Each hip of our walking robot has a drive that lies fore and aft in plain view. Design the sleeve that hides it and gives the leg's cable a place to be tied. The drive is a cylinder of 102 mm. Measured from its output face, the pelvis plate's front face is 58 mm back; there the plate ends in a round of 120 mm and has four 3.4 mm holes on a 111 mm circle, at 45° to the horizontal. A bracket turns directly in front of the output face and must stay free.

The cable loop passes the outboard side and is tied at 27.5 mm from the output face. It flexes at every step, so the tie must not slide. Indoor and dry outdoor use. Forty a year.

The sleeve carries only itself and the tug of a cable, so painted PA12 is enough. Powder printing makes the hollow inside, which is wider than both its mouths.

It is 120 mm across, flush with the plate's round end, and stops 0.8 mm behind the output face. Two lands with a 102.8 mm bore guide it over the drive with 0.4 mm all round. Between them the wall thins to 3 mm and leaves 6 mm of air to the drive.

That air is what the cable tie needs. Two slots of 2 × 5 mm leave a 6 mm bridge in the wall, and the tie passes behind it, so it cannot slide. The rear land is 8.6 mm thick, to hold four thread-forming screws that come through the pelvis plate into pilots 11 mm deep. The front edge is tapered, and a shallow groove runs round the outside. It is 1 mm deep and leaves 2 mm of the thin wall under it.

CAD program (CadQuery, mm):

```python
"""Hip drum. Black sleeve over a hip's drive. z runs back from the drive's output face, and x points outboard."""

import cadquery as cq

PILOT = {2.2: 1.7, 2.9: 2.3}  # for thread-forming screws

MODULE_D = 102
MOUNT_Z = 58
CAP_Z = 0.8
DRUM_D, DRUM_HOLES = 120, (55.5, 45, 360, 4)  # holes: radius, start angle, sweep, count

r, bore = DRUM_D / 2, MODULE_D / 2 + 0.4
drum = (
    cq.Workplane("XZ")
    .polyline([(bore, CAP_Z), (r - 4, CAP_Z), (r, 7), (r, 33), (r - 1, 34), (r, 35), (r, MOUNT_Z), (bore, MOUNT_Z), (bore, 44), (r - 3, 38), (r - 3, 9), (bore, 4)])
    .close()
    .revolve(360, (0, 0, 0), (0, 1, 0))
)

# bridge for a cable tie
drum = drum.cut(cq.Workplane("YZ").pushPoints([(-4, 27.5), (4, 27.5)]).rect(2, 5).extrude(r))

drum = drum.cut(
    cq.Workplane("XY", origin=(0, 0, MOUNT_Z))
    .polarArray(*DRUM_HOLES)
    .circle(PILOT[2.9] / 2)
    .extrude(-11)
)

result = drum
```
